A gripper has three of these carriers, 120° apart, each moving one finger radially. Datum: the deck they slide on, z = 0, and the gripper's axis, jaws closed; R is radius in mm.
- Travel 12.95 outward; load 1,833 N outward at z = 74.5.
- Cover: guide 36 wide to z = 12.08, then 27.2 wide to z = 29.3, ending at R85.3. Window 22.6 wide, R20.5 to R70, to stay shut against chips. Cover top z = 33.5.
- Drive: a T-hook leaning 35° from the axis, inward as it rises; web 7, head 16 wide. Square to the slant from the deck's centre, its head lies from 16.3 to 21.3, and the core that its web stands on reaches to 9.6. It spans z = −7 to 10 and rises 18.5.
- Finger: two M8 screws 20 apart radially, 14 mm sleeves 8 long, half in each part.
- A steel sensor target, 19.6 wide on a 13.6 neck, clamps adjustably beneath, R53 to R71. An inductive sensor at R71.25 must see only that.
- 900 a year.

The finger's load tips the jaw with 137 N·m, so it is a long T-section: 64.5 mm of foot, with shoulders 5 mm wide under the cover. It is milled from 16MnCr5, case-hardened below the pad, ground and nickel plated. The pad stays soft for its M8 threads, which are 12 mm deep below the sleeves' seats.

The 26 mm back is wider than the window and longer than it by enough to shut it at both ends of travel. The pad alone comes through, to z = 34.5, so that fingers clear the cover by 1 mm. The nose is bevelled to leave 0.6 mm to each neighbour.

The slanted T-slot fits the hook's head with 0.1 mm of play, and its lips have 0.5 mm root radii. The lips stop short of the nose, where the slant would make them too thin for the hook's pull. In the sole, a second T-slot 5 mm deep holds the target and keeps the jaw's own steel away from the sensor.

The part in build123d (millimetres):

```python
"""Jaw. T-section slide with a raised finger pad; z = 0 is its sole."""

from math import radians, sqrt, tan
from build123d import *

LOBE_D = 180
LEAD_IN, SMALL_LEAD = 0.5, 0.3
THREADS = {"M3": (3, 0.5, 2.5), "M5": (5, 0.8, 4.2), "M6": (6, 1, 5), "M8": (8, 1.25, 6.8), "M10": (10, 1.5, 8.5),
           "G1/8": (9.728, 0.907, 8.8), "G1/4": (13.157, 1.337, 11.8)}
WEDGE_ANGLE = 35
HOOK_W = 16
HOOK_NECK = 8.4
HOOK_RADIUS = 0.5
HOOK_PLAY, HOOK_SIDE_PLAY = 0.1, 0.2  # the slanted T-slot's flanks guide the hook's head
HOOK_FACE = 10.2
HOOK_UNDER = 16.3
HOOK_TOP = 21.3
LIP_END, LIP_RUN_OUT = 6.5, 4  # so far up the slant the jaw's lips end, and run out into the T-slot's flanks with this radius
PAD_R, PAD_L, PAD_W, PAD_CORNER, PAD_TOP = 38.5, 35, 22, 3, 34.5
SLEEVE_PITCH = 20
SLEEVE_D = 14
SLEEVE_SEAT = 4
SLEEVE_RS = (PAD_R - SLEEVE_PITCH / 2, PAD_R + SLEEVE_PITCH / 2)
FINGER_THREAD = 12
JAW_NOSE, JAW_END, JAW_CORNER, JAW_GAP = 7, 71.5, 5.5, 0.6
BACK_W, BACK_H, BACK_LEAD, FOOT_H, SHOULDER_ROOT = 26, 29, 1, 12, 0.5
GUIDE_W = 36
GUIDE_PLAY = 0.08
GREASE_W, GREASE_DEPTH = 10, 1
TRACK_FROM, TRACK_W, TRACK_H, TRACK_NECK, TRACK_LIP = 52, 20, 5, 14, 2.5
DOWN = (Align.CENTER, Align.CENTER, Align.MAX)
UP = (Align.CENTER, Align.CENTER, Align.MIN)


def from_top(points, z):
    return Locations(*[(x, y, z) for x, y in points])


def drill_depth(thread, depth):
    return round(depth + 1.5 * THREADS[thread][1] + 0.05, 1)


def hole(d, depth):
    Cylinder(d / 2, depth, align=DOWN, mode=Mode.SUBTRACT)


def lead_in(d, size=LEAD_IN):
    Cone(d / 2 - size, d / 2 + size, 2 * size, align=DOWN, mode=Mode.SUBTRACT)


def tapped(thread, depth, drilled=None):
    hole(THREADS[thread][0], depth)
    hole(THREADS[thread][2], drilled or drill_depth(thread, depth))


def slanted_cut(angle, y_from, y_to, low, high, radius=0):
    """Cuts a bar along the slant, between two distances across the jaw and two from the slant's origin."""
    with BuildSketch() as section:
        with Locations(((y_from + y_to) / 2, (low + high) / 2)):
            Rectangle(abs(y_to - y_from), high - low)
        if radius:
            fillet(section.vertices(), radius)
    extrude(Rot(0, 0, angle) * Rot(0, 90 - WEDGE_ANGLE, 0) * Plane.YZ.location * section.sketch, LOBE_D / 2, both=True, mode=Mode.SUBTRACT)


def jaw_outline(width):
    """A jaw from above; its nose is bevelled to clear its neighbours."""
    lean = tan(radians(60))
    nose, shoulder = JAW_NOSE * lean - JAW_GAP, (width / 2 + JAW_GAP) / lean
    with BuildSketch() as outline:
        Polygon((JAW_NOSE, -nose), (shoulder, -width / 2), (JAW_END, -width / 2), (JAW_END, width / 2), (shoulder, width / 2), (JAW_NOSE, nose), align=None)
        fillet(outline.vertices().group_by(Axis.X)[-1], JAW_CORNER)
    return outline.sketch


def pad_outline():
    with BuildSketch() as outline:
        with Locations((PAD_R, 0)):
            RectangleRounded(PAD_L, PAD_W, PAD_CORNER)
    return outline.sketch


with BuildPart() as jaw:
    extrude(jaw_outline(GUIDE_W - GUIDE_PLAY), FOOT_H)
    extrude(jaw_outline(BACK_W), BACK_H)
    extrude(pad_outline(), PAD_TOP)
    # Radii at the roots of the shoulders, against cracks in the quench
    with BuildSketch(Plane.YZ.offset(JAW_END - JAW_CORNER)):
        with Locations((0, FOOT_H + SHOULDER_ROOT / 2)):
            Rectangle(BACK_W + 2 * SHOULDER_ROOT, SHOULDER_ROOT)
        with Locations(*[(s * (BACK_W / 2 + SHOULDER_ROOT), FOOT_H + SHOULDER_ROOT) for s in (-1, 1)]):
            Circle(SHOULDER_ROOT, mode=Mode.SUBTRACT)
    extrude(amount=JAW_NOSE + 2 + JAW_CORNER - JAW_END)
    # Chamfers that lead the back into the cover
    with Locations(*[Location((0, s * BACK_W / 2, BACK_H), (45, 0, 0)) for s in (-1, 1)]):
        Box(2 * JAW_END + 2, BACK_LEAD * sqrt(2), BACK_LEAD * sqrt(2), mode=Mode.SUBTRACT)
    # Slanted T-slot for the hook, and a groove for grease and purge air
    # The lips' roots are rounded; at the roof the T-slot cutter leaves its corners sharp
    head, lips, roof = (HOOK_W + HOOK_SIDE_PLAY) / 2, HOOK_UNDER - HOOK_PLAY / 2, HOOK_TOP + HOOK_PLAY / 2
    slanted_cut(0, -GUIDE_W, GUIDE_W, 0, HOOK_FACE)
    slanted_cut(0, -HOOK_NECK / 2, HOOK_NECK / 2, 0, HOOK_UNDER)
    slanted_cut(0, -head, head, lips, roof, HOOK_RADIUS)
    slanted_cut(0, -head, head, lips + HOOK_RADIUS, roof)
    Box(2 * JAW_END + 2, GREASE_W, GREASE_DEPTH, align=UP, mode=Mode.SUBTRACT)
    # The lips end short of the nose, where they are still thick enough for the hook's pull
    with BuildSketch(Plane.XY.rotated((0, 90 - WEDGE_ANGLE, 0))):
        with Locations((-LIP_END, 0)):
            RectangleRounded(BACK_H, 2 * head, LIP_RUN_OUT, align=(Align.MAX, Align.CENTER))
    extrude(amount=lips + HOOK_RADIUS, mode=Mode.SUBTRACT)
    # Track for the sensor cam, so deep that only the cam damps the sensor
    for width, low in ((TRACK_NECK, 0), (TRACK_W, TRACK_LIP)):
        with BuildSketch(Plane.XY.offset(low)):
            SlotCenterPoint((JAW_END, 0), (TRACK_FROM, 0), width)
        extrude(amount=TRACK_H - low, mode=Mode.SUBTRACT)
    # H7 seats (ISO 286) for the sleeves, M8 for the finger
    with from_top([(r, 0) for r in SLEEVE_RS], PAD_TOP):
        hole(SLEEVE_D, SLEEVE_SEAT)
        lead_in(SLEEVE_D, SMALL_LEAD)
        tapped("M8", SLEEVE_SEAT + FINGER_THREAD)

result = jaw.part
```
